In an underwater thruster, the duct must stay centred on the motor's axis with only 1.5 mm between it and the blades. This piece holds the duct from the motor bracket; both offer flat seats in one plane, 38.5 mm from the axis. Measured along the axis from the lower bracket dowel, the bracket has 3 mm dowels at 0 and 20 mm and M3 threads at 6 and 14.5 mm, on a lip 9 mm wide; the duct has a dowel at 93 mm and M3 threads at 87 and 99 mm.

The 42 mm motor turns between them, and the 70 mm duct begins at 81 mm. Keep within 35 mm either side of the axis. A knock of 100 N may strike the duct, in salt water. A 3 mm frame plate, screwed to the bracket and to the duct's opposite side, helps to take the knock; its wide holes leave the centring to this piece. Yearly need: 500.

Position matters more than strength here, so all three dowels and all four screws go through one flat back. No bend then lies between motor and duct. The holes at 20 and 93 mm are reamed to 3.03 mm. The dowel at 0 stands in a 3.05 × 3.8 mm slot, so it sets the angle without fighting the dowel at 20 mm.

Laser-cut 5052-H32, 1.5 mm thick, folds easily and resists corrosion when anodised. A flat strip would be far too limp, so both edges fold toward the motor into a channel 13 mm deep overall. Where both flanges run, it is some 245 times as stiff as the flat back alone. The flanges still clear the motor by about 7 mm.

One flange runs up to 1 mm below the duct. The other ends lower, under a flat lobe that reaches 25.5 mm to the side. Above them the back lies flat on the duct's pad. This flat is the weak spot: a knock of 100 N along the axis on the duct's far rim, 74 mm away, would put some 600 MPa into its 33 × 1.5 mm section, and 5052-H32 yields at about 190 MPa. The stay can't take that knock alone, so the frame plate must be screwed on before the thruster is used.

CAD program (CadQuery, mm):

```python
"""Left stay. Holds the duct on its motor's axis. The lobe stands out behind the hub.
Heights run along y and count from 33 mm below the lower bracket dowel. The back's face on z = 0 lies on the seats; the motor is toward -z."""

import cadquery as cq

M3_CLOSE = 3.2
M3_CLEAR = 3.4
PIN_SLIP = 0.03
FRAME_TOP = 137
DUCT_SCREWS_AT = (120, 132)
DOWEL_D = 3
STAY_T, STAY_BEND_R, STAY_HALF, STAY_FLANGE, STAY_CORNER = 1.5, 1.5, 7.5, 10, 2  # half the flat back; the straight part of a flange
STAY_FROM, STAY_FLANGE_TOPS = 29, (89, 113)  # the outboard flange ends under the lobe, the inboard one under the duct
STAY_SCREWS_AT = (39, 47.5)
STAY_DOWELS_AT = (33, 53)
STAY_SLOT_L, STAY_SLOT_W = 3.8, 3.05  # the lower dowel stands in a slot, where it only clocks the stay about the upper one
DUCT_DOWEL_AT = sum(DUCT_SCREWS_AT) / 2
STAY_REACH = 25.5  # its lobe stands outboard of the axis, behind the hub
STAY_SIDE = [(STAY_HALF, 92.5, 3), (STAY_REACH, 97.5, 5), (STAY_REACH, 118.5, 8), (STAY_HALF, 123.5, 8), (STAY_HALF, FRAME_TOP, 4)]

STAY_SLOT_AT, *STAY_DOWEL_HOLES = [(0, height) for height in (*STAY_DOWELS_AT, DUCT_DOWEL_AT)]


def stay_back():
    """The flat back with its lobe."""
    corners = [(-STAY_HALF, STAY_FROM, 0), (STAY_HALF, STAY_FROM, 0), *STAY_SIDE, (-STAY_HALF, FRAME_TOP, 4)]
    back = cq.Workplane("XY").polyline([corner[:2] for corner in corners]).close().extrude(STAY_T)
    for x, y, radius in corners:
        if radius:
            back = back.edges(cq.selectors.NearestToPointSelector((x, y, STAY_T / 2))).fillet(radius)
    return (
        back.faces(">Z").workplane(origin=(0, 0, 0))
        .pushPoints([(0, height) for height in DUCT_SCREWS_AT]).hole(M3_CLOSE)
        .pushPoints([(0, height) for height in STAY_SCREWS_AT]).hole(M3_CLEAR)
        .pushPoints(STAY_DOWEL_HOLES).hole(DOWEL_D + PIN_SLIP)
        .pushPoints([STAY_SLOT_AT]).slot2D(STAY_SLOT_L, STAY_SLOT_W, 90).cutThruAll()
    )


def stay_flange(top):
    """A flange with its bend, folded toward -z from the back's +x edge."""
    length = top - STAY_FROM
    bend = (
        cq.Workplane("YZ", origin=(STAY_HALF, STAY_FROM, 0))
        .rect(length, STAY_T, centered=False)
        .revolve(90, (0, -STAY_BEND_R), (1, -STAY_BEND_R))
    )
    straight = (
        cq.Workplane("XY", origin=(STAY_HALF + STAY_BEND_R, STAY_FROM, -STAY_BEND_R - STAY_FLANGE))
        .box(STAY_T, length, STAY_FLANGE, centered=False)
        .faces("<Z").edges("|X").fillet(STAY_CORNER)
    )
    return bend.union(straight)


outboard, inboard = stay_flange(STAY_FLANGE_TOPS[0]), stay_flange(STAY_FLANGE_TOPS[1]).mirror("YZ")

result = stay_back().union(outboard).union(inboard)
```
